A servo sets the travel speed of a driverless harvester through two equal cranks and a link. One crank sits on the servo's shaft, the other on the pump's. This note covers the crank.

Take the crank's back face as z = 0. The pump's shaft comes from behind and ends at z = 10; the servo's comes from the front and ends at z = 0. Both are 14 mm round and have a 5 mm cross hole at z = 5 for a 5 × 30 spring pin. The link turns on a shoulder screw, 60 mm from the shaft's axis, whose M8 thread is 10 mm long. The link sweeps past from z = 10.2 outward.

The crank swings 30° each way. The servo gives 20 N m, 35 N m at its peak. Splashed mud, no regular greasing. Two per machine: 60 a year.

Play in this joint becomes speed error, so the shaft bore is reamed to 14 mm and a spring pin carries the torque. The rest is a flat profile, laser-cut from 10 mm S235 and zinc plated against the mud.

Ten millimetres uses all the shaft that both sides offer, from z = 0 to 10, and gives the M8 thread its full length. It also leaves 2.5 mm of metal on each side of the pin's cross hole.

The shaft end has a 16 mm radius, which makes it 32 mm wide, so the 30 mm pin stays inside. At peak torque the pin sees 35 N m / 14 mm = 2,500 N at each side of the shaft. The weakest section, through bore and cross hole, bears about 45 MPa. The link end tapers to an 11 mm radius, leaving 7 mm round the thread.

CAD program (build123d, mm):

```python
"""Speed lever."""

import math
from functools import cache
from build123d import *

PLATE = 10
TRUNNION_D = 14
LEVER_L = 60
LEVER_PIN = (5, 30)
X, Y, Z = Vector(1, 0, 0), Vector(0, 1, 0), Vector(0, 0, 1)


def sin(degrees):
    return math.sin(math.radians(degrees))


def cos(degrees):
    return math.cos(math.radians(degrees))


def at(x, y, z, way=Z, up=None):
    """A place whose z axis points along way, and whose y axis toward up."""
    up = up or (Y if abs(way.Z) > 0.9 else Z)
    return Plane((x, y, z), x_dir=up.cross(way), z_dir=way).location


HIGH = (Align.CENTER, Align.CENTER, Align.MAX)


def drill(d, depth, *places):
    with Locations(*places):
        Cylinder(d / 2, depth, align=HIGH, mode=Mode.SUBTRACT)


def wrap(wheels, out=0):
    """The closed line round wheels (u, v, radius), listed counterclockwise, at the distance out from their rims."""
    headings = [math.degrees(math.atan2(b[1] - a[1], b[0] - a[0]) - math.acos((a[2] - b[2]) / math.dist(a[:2], b[:2]))) for a, b in zip(wheels, (*wheels[1:], wheels[0]))]
    on = lambda wheel, angle: (wheel[0] + (wheel[2] + out) * cos(angle), wheel[1] + (wheel[2] + out) * sin(angle))
    edges = []
    for k, wheel in enumerate(wheels):
        enters, sweep_angle = headings[k - 1], (headings[k] - headings[k - 1]) % 360
        edges.append(Edge.make_three_point_arc(on(wheel, enters), on(wheel, enters + sweep_angle / 2), on(wheel, headings[k])))
        edges.append(Edge.make_line(on(wheel, headings[k]), on(wheels[(k + 1) % len(wheels)], headings[k])))
    return Wire(edges)


def lever_pin_hole():
    drill(LEVER_PIN[0], 40, at(20, 0, PLATE / 2, X))


@cache
def make_speed_lever():
    with BuildPart() as lever:
        extrude(Face(wrap([(0, 0, 16), (0, LEVER_L, 11)])), PLATE, Z)
        drill(TRUNNION_D, PLATE, Pos(0, 0, PLATE))
        drill(8, PLATE, Pos(0, LEVER_L, PLATE))
        lever_pin_hole()
    return lever.part


result = make_speed_lever()
```
